- Turns a servo's rotation into the opening and closing of a robot gripper. Datum: the servo disc's face is z = 0.
- Disc: Ø20, M3 thread in its centre, 8 deep. Two screw heads, Ø5.5 x 3, stand on it at x ±7 and are there to carry torque.
- Two opposed racks, module 1.5, 20°, from z 15.1 to 24.5 at the mesh, with reference lines 9.45 from the axis on either side.
- The carriages' undersides pass at z 25.5.
- The frame has a hole Ø23.4 at z 2.9 to 7.9, through which the part must be fitted from above.
- Servo torque: 0.98 N m in steady use, 2.94 N m at stall.
- Each rack travels 38.5 mm.
- Lightly greased, indoors, 50 a year.

With reference lines at 9.45 mm, twelve teeth of module 1.5 fit: a pitch radius of 9 and a profile shift of 0.3. That shift is also what twelve teeth need to avoid undercut. The tip diameter is 21.9, which passes the frame's hole.

Each rack gets 0.98 / 0.009 / 2 = 54 N. At a tooth's tip, 10.95 from the axis, that is 45 N, 3.4 above a root 2.35 thick. Over the 9.4 mm in mesh it bends the root with 6 x 45 x 3.4 / (9.4 x 2.35²) = 18 MPa, and with three times that, 53 MPa, at stall. PLA breaks at about 50 MPa, so it will do in steady use, but a stall can break the teeth. A torque limit of 1.4 N m must therefore be stored in the servo before the pinion is fitted; it keeps the root at 25 MPa. The pinion is printed solid, with the tooth outline on the bed for clean flanks.

The teeth run from z 15.1 to z 25.0, half a millimetre under the carriages. Below them a neck of Ø13.5 widens through a cone to a flange of Ø20.4 on the disc.

The flange is notched round the two screw heads, which push with 0.98 / 0.014 = 70 N each. The centre screw only holds the pinion down. Its head is sunk to z 8, so a 12 mm screw reaches 4 mm into the disc.

The part in OpenSCAD (millimetres):

```openscad
// Gripper pinion.

$fn = 96;
eps = 0.01;

M3_HOLE = 3.4;
M3_HEAD = 6.2;
SERVO_TOP = 4.5;
HORN_R = 7;
DOGS = [-HORN_R, HORN_R];  // two screw heads on the disc carry the torque
// what sits on the disc
FLANGE_D = 20.4;
FLANGE_T = 4;
DOG_W = 5.6;
DOG_H = 3.2;
HORN_SCREW_SEAT = 8;
GRIP_MODULE = 1.5;
BACKLASH = 0.1;
GRIP_SHIFT = 0.3;
GRIP_TEETH = 12;
GRIP_Z = 91.4;
GRIP_PLATE = 7.4;
CARRIAGE_Z = 114;
RACK_Z = 103.6;
GRIP_R = GRIP_MODULE * GRIP_TEETH / 2;
GRIP_HORN_Z = GRIP_Z - GRIP_PLATE + SERVO_TOP;

teeth = RACK_Z - GRIP_HORN_Z;
top = CARRIAGE_Z - 0.5 - GRIP_HORN_Z;
neck = 2 * GRIP_R - 3 * GRIP_MODULE;

function polar(r, a) = r * [cos(a), sin(a)];

// Points of the arc from a through b to c, for arcs under half a turn.
function arc(a, b, c, steps = 12) =
    let (
        u = b - a,
        v = c - a,
        centre = a + [v.y * (u * u) - u.y * (v * v), u.x * (v * v) - v.x * (u * u)] / (2 * cross(u, v)),
        p = a - centre,
        q = c - centre,
        start = atan2(p.y, p.x),
        sweep = atan2(cross(p, q), p * q)
    )
    [for (i = [0:steps]) centre + polar(norm(p), start + sweep * i / steps)];

// Involute teeth, 20 degrees, the first on +x.
module gear(count, shift, size) {
    pitch = size * count / 2;
    base = pitch * cos(20);
    tip = pitch + size * (1 + shift);
    root = pitch - size * (1.25 - shift);

    function involute(r) = let (a = acos(base / r)) tan(a) - a * PI / 180;
    function half(r) = 180 / PI * (size * (PI / 2 + 2 * shift * tan(20) - BACKLASH) / (2 * pitch)
                                   + involute(pitch) - involute(r));

    middle = 0.6 * base + 0.4 * tip;
    gap_start = half(base);
    gap_end = 360 / count - half(base);
    tooth = concat(
        arc(polar(base, -half(base)), polar(middle, -half(middle)), polar(tip, -half(tip))),
        [polar(tip, -half(tip) / 2), [tip, 0], polar(tip, half(tip) / 2)],
        arc(polar(tip, half(tip)), polar(middle, half(middle)), polar(base, half(base))),
        [for (i = [0:8]) polar(root, gap_start + (gap_end - gap_start) * i / 8)]
    );

    polygon([
        for (k = [0:count - 1], p = tooth)
            let (a = 360 * k / count)
            [p.x * cos(a) - p.y * sin(a), p.x * sin(a) + p.y * cos(a)]
    ]);
}

// The notches in the flange for its two drive screws.
module dog_notches() {
    for (x = DOGS)
        translate([0, 0, -eps])
            linear_extrude(DOG_H + eps)
                hull() {
                    translate([x, 0]) circle(d = DOG_W);
                    translate([2 * x, 0]) circle(d = DOG_W);
                }
}

module screw_holes(top, seat, end) {
    translate([0, 0, seat]) cylinder(d = M3_HEAD, h = top - seat + eps);
    translate([0, 0, end - eps]) cylinder(d = M3_HOLE, h = seat - end + 2 * eps);
}

difference() {
    union() {
        // The flange that sits on the servo disc, tapering into the neck.
        rotate_extrude()
            polygon([
                [0, 0],
                [FLANGE_D / 2, 0],
                [FLANGE_D / 2, FLANGE_T + 1],
                [neck / 2, FLANGE_T + 4],
                [neck / 2, teeth + eps],
                [0, teeth + eps]
            ]);
        translate([0, 0, teeth])
            linear_extrude(top - teeth)
                gear(GRIP_TEETH, GRIP_SHIFT, GRIP_MODULE);
    }
    dog_notches();
    screw_holes(top, HORN_SCREW_SEAT, 0);
}
```
